If control fails, a leg of a 10 t motion platform can run down to its end at full speed. This part catches it inside the cylinder.

- Cylinder bore: 140 mm. The part stands on a flat steel floor and has to stay there when the piston leaves.
- A flat steel ring on the piston lands on its upper end. From that ring a nut's nose, 95 mm in diameter, hangs down another 86 mm and must not hit the floor or jam in the part.
- The moving mass brings 1.45 kJ, and 55 kN of weight keeps pushing during the stop.
- Stop within 50 mm.
- The height of the part adds to the length of the leg, so don't waste any.
- Some grease is present. 72 a year.

A stop in 38 mm must absorb 1.45 kJ plus 55 kN × 0.038 m, about 3.5 kJ in all. Polyurethane of 70 Shore D takes some 6.7 J/cm³ when squeezed by a third, so I need well over 500 cm³. A sleeve 140 mm long with a 114 mm bore has 726 cm³, good for about 4.9 kJ at 45 mm. The peak force, an estimated 166 kN, is to be tested.

Length also protects the nose. It hangs 86 mm below the ring, so 140 mm leaves it 54 mm above the floor at first touch.

The bore follows from how rubber moves. It keeps its volume, and the cylinder stops it from growing outward, so it swells inward. At 50 mm of squeeze the bore has closed from 114 to about 97 mm on average. But friction holds its ends back, so the middle closes further. If the ends don't slip at all, the middle can lose half as much area again: it is then down to about 87 mm, and the 95 mm nose jams. At the expected 38 mm the same sum leaves about 96 mm, just clear. So the test must also show that the nose stays free. If it rubs, the bore must be opened to 118 mm: the middle then keeps about 96 mm even at 50 mm of squeeze, and the remaining 624 cm³ take 4.2 kJ at 45 mm, where 3.9 kJ are needed.

The outside is 140.2 mm, so the sleeve grips the cylinder and stays down. It is turned from extruded tube, as 72 a year don't pay for a mould.

CAD program (FreeCAD, mm):

```python
"""Buffer."""

import FreeCAD as App
import Part
from FreeCAD import Vector


def sleeve(inside, outside, length, chamfer=0.5):
    """Half section of a plain ring: up the outside, down the bore."""
    ri, ro, c = inside / 2, outside / 2, chamfer
    return [
        (ro - c, 0), (ro, c),
        (ro, length - c), (ro - c, length),
        (ri + c, length), (ri, length - c),
        (ri, c), (ri + c, 0),
    ]


BARREL_BORE = 140
BUFFER_L, BUFFER_BORE, BUFFER_GRIP = 140, 114, 0.2
BUFFER = sleeve(BUFFER_BORE, BARREL_BORE + BUFFER_GRIP, BUFFER_L, 1)  # it stands on the steel floor

points = [Vector(r, 0, z) for r, z in BUFFER]
half_section = Part.Face(Part.makePolygon(points + points[:1]))

result = half_section.revolve(Vector(0, 0, 0), Vector(0, 0, 1), 360)
Part.show(result)
```
